- Lets a pair of road wheel discs turn on a fixed spindle under a tracked vehicle.
- Datum: the wheel's middle plane; plus is outboard.
- Ball bearings 30 x 62 x 16 at -59 to -43 and at 3 to 19. A 62 x 7 mm shaft seal sits at -69 to -62.
- Two discs with 75 mm bores fill -16 to +16. Four M10 bolts on a 146 mm circle enter from outboard and end at -34.
- A cap's plug, 62.04 mm across, fills 22 to 31.
- The suspension arm's face is at -80.
- Load: 1.0 kN steady, 2.6 kN in a bump; 143 N m of tilt when the vehicle turns.
- Mud and water outside, grease inside.
- 480 pieces a year.

Bearing seats, spigot and flange share one axis, so the hub is turned from 6061 bar, then drilled and tapped.

The hub turns while the spindle stands still, so the outer bearing rings would creep in a loose seat. Both seats are 61.96 mm, a press fit that also allows for aluminium growing more than steel when warm. A land between them, 4 mm high, locates both bearings. Their centres are 62 mm apart, so the 143 N m of tilt becomes 2.3 kN on each.

The outer spigot is 74.94 mm across and centres both discs; its wall over the bearing is 6.5 mm. The flange is 168 mm across and 20 mm thick, which gives the M10 bolts 18 mm of thread in aluminium. The barrel ends at -70, leaving 10 mm to the arm.

The model, in FreeCAD:

```python
"""Wheel hub."""

import math
import FreeCAD as App
import Part
from FreeCAD import Vector

LEAD_IN = 0.8
DISC_T = 16
WHEEL_PILOT = 75
WHEEL_PCD = 146
HUB_END = 31
HUB_FLANGE_T = 20
WHEEL_BEARING, HUB_BEARING_ZS, WHEEL_SEAL = (30, 62, 16), (-59, 3), (40, 62, 7)  # both bearings are 6206
HUB_BORE = WHEEL_BEARING[1] - 0.04


def polar(radius, angle):
    return radius * math.cos(math.radians(angle)), radius * math.sin(math.radians(angle))


def circle_of(pcd, count):
    return [polar(pcd / 2, 360 * k / count) for k in range(count)]


def contour(*points):
    """Half the section of a round piece, as (radius, z).

    A third number chamfers that square corner, or rounds it if it is negative.
    """
    corners = []
    for k, point in enumerate(points):
        before, after = points[k - 1], points[(k + 1) % len(points)]
        here, size = Vector(point[0], 0, point[1]), point[2] if len(point) > 2 else 0
        start, end = [here + (Vector(p[0], 0, p[1]) - here).normalize() * abs(size) for p in (before, after)]
        corners.append((here, size, start, end))

    edges = []
    for k, (here, size, start, end) in enumerate(corners):
        if size > 0:
            edges.append(Part.LineSegment(start, end).toShape())
        elif size < 0:
            centre = start + end - here
            middle = centre + (here - centre).normalize() * -size
            edges.append(Part.Arc(start, middle, end).toShape())
        edges.append(Part.LineSegment(end, corners[(k + 1) % len(corners)][2]).toShape())
    return Part.Face(Part.Wire(edges))


def holes(points, d, z, depth):
    """Plain holes down from the level z."""
    return [Part.makeCylinder(d / 2, depth, Vector(x, y, z - depth)) for x, y in points]


def hub_outside(pilot, pcd):
    """A hub's flange and pilot, from its barrel to its outer end."""
    r, back = pcd / 2 + 11, -DISC_T - HUB_FLANGE_T
    return [(r, back, 1), (r, -DISC_T, 0.5), (pilot / 2 - 0.03, -DISC_T), (pilot / 2 - 0.03, HUB_END, 1), (HUB_BORE / 2, HUB_END, LEAD_IN)]


def make_hub(pilot, pcd, bolts):
    seat, barrel, end = HUB_BORE / 2, 38, HUB_BEARING_ZS[0] - WHEEL_SEAL[2] - 4
    shoulders = HUB_BEARING_ZS[1], HUB_BEARING_ZS[0] + WHEEL_BEARING[2]
    section = contour((seat, end, LEAD_IN), (barrel, end, 1), (barrel, -DISC_T - HUB_FLANGE_T, -4), *hub_outside(pilot, pcd),
                      (seat, shoulders[0]), (seat - 4, shoulders[0]), (seat - 4, shoulders[1]), (seat, shoulders[1]))
    hub = section.revolve(Vector(0, 0, 0), Vector(0, 0, 1), 360)
    return hub.cut(holes(circle_of(pcd, bolts), 10, -DISC_T, HUB_FLANGE_T))


result = make_hub(WHEEL_PILOT, WHEEL_PCD, 4)
Part.show(result)
```
